A rail welding carriage stands on folded channels, open underneath. Something has to hold the two cheeks of each channel at their distance.

- The cheeks are 3 mm thick and 86 mm apart, inside to inside.
- Each position has a 4.5 mm hole through both cheeks, on one axis square to them.
- An overhung wheel puts a couple of 57 N m into the channel. Allow 640 N along the piece, pushing or pulling.
- Nothing may stand more than 5 mm proud of the outer faces.
- Fitted after the channels are welded, from outside, with hand tools.
- Outdoors, in rain and grinding dust.
- 210 a year.

The piece must push and pull, so a loose tube won't do unless a long bolt runs through it. A solid bar tapped at both ends does both jobs with two short screws, and each can be fitted from its own side.

I cut it from drawn 10 mm 6061 bar, so the outside needs no work. The length is the 86 mm between the cheeks. Each end gets an M4 thread 10 mm deep. A 10 mm long screw through the 3 mm cheek engages 7 mm of it and can't bottom.

Round the M4 thread the section left is π/4 × (10² − 4²) = 66 mm², so 640 N gives about 10 MPa. The diameter is set by having metal round the thread and a face for the cheek to seat on, not by strength. The end edges are chamfered 0.5 mm so that they sit flat against the sheet.

CAD program (build123d, mm):

```python
"""Chassis spacer."""

from build123d import *

X, Y, Z = Vector(1, 0, 0), Vector(0, 1, 0), Vector(0, 0, 1)
LOW = (Align.CENTER, Align.CENTER, Align.MIN)
PITCH = {2.5: 0.45, 3: 0.5, 4: 0.7, 5: 0.8, 6: 1, 8: 1.25, 10: 1.5, 12: 1.75}
CHASSIS_W = 92
CHASSIS_T = 3


def aim(point, way, x=None):
    """A place whose z axis points the given way."""
    way = Vector(way)
    return Plane(Vector(point), x_dir=Vector(x) if x else (X if abs(way.X) < 0.7 else Y).cross(way).cross(-way), z_dir=way).location


def rods(d, points, along, length, mode=Mode.ADD):
    with Locations(*[aim(p, along) for p in points]):
        Cylinder(d / 2, length, align=LOW, mode=mode)


def holes(d, points, along, depth):
    rods(d, points, along, depth, Mode.SUBTRACT)


def blind_taps(d, points, along, depth):
    """Threads to a depth, with the core hole three pitches deeper."""
    holes(d, points, along, depth)
    holes(round(d - PITCH[d], 1), points, along, depth + 3 * PITCH[d])


def turned(profile, mode=Mode.ADD):
    """Revolves an outline of (diameter, z) about z; a third number chamfers that corner."""
    points = []
    for k, (d, z, *edge) in enumerate(profile):
        here = Vector(d / 2, z)
        beside = [Vector(p[0] / 2, p[1]) for p in (profile[k - 1], profile[(k + 1) % len(profile)])]
        points += [here + (p - here).normalized() * edge[0] for p in beside] if edge else [here]
    with BuildSketch(Plane.XZ) as section:
        Polygon(*points, align=None)
    revolve(section.sketch, Axis.Z, mode=mode)


length = CHASSIS_W - 2 * CHASSIS_T
with BuildPart() as spacer:
    turned([(0, 0), (10, 0, 0.5), (10, length, 0.5), (0, length)])
    blind_taps(4, [(0, 0, 0)], Z, 10)
    blind_taps(4, [(0, 0, length)], -Z, 10)

result = spacer.part
```
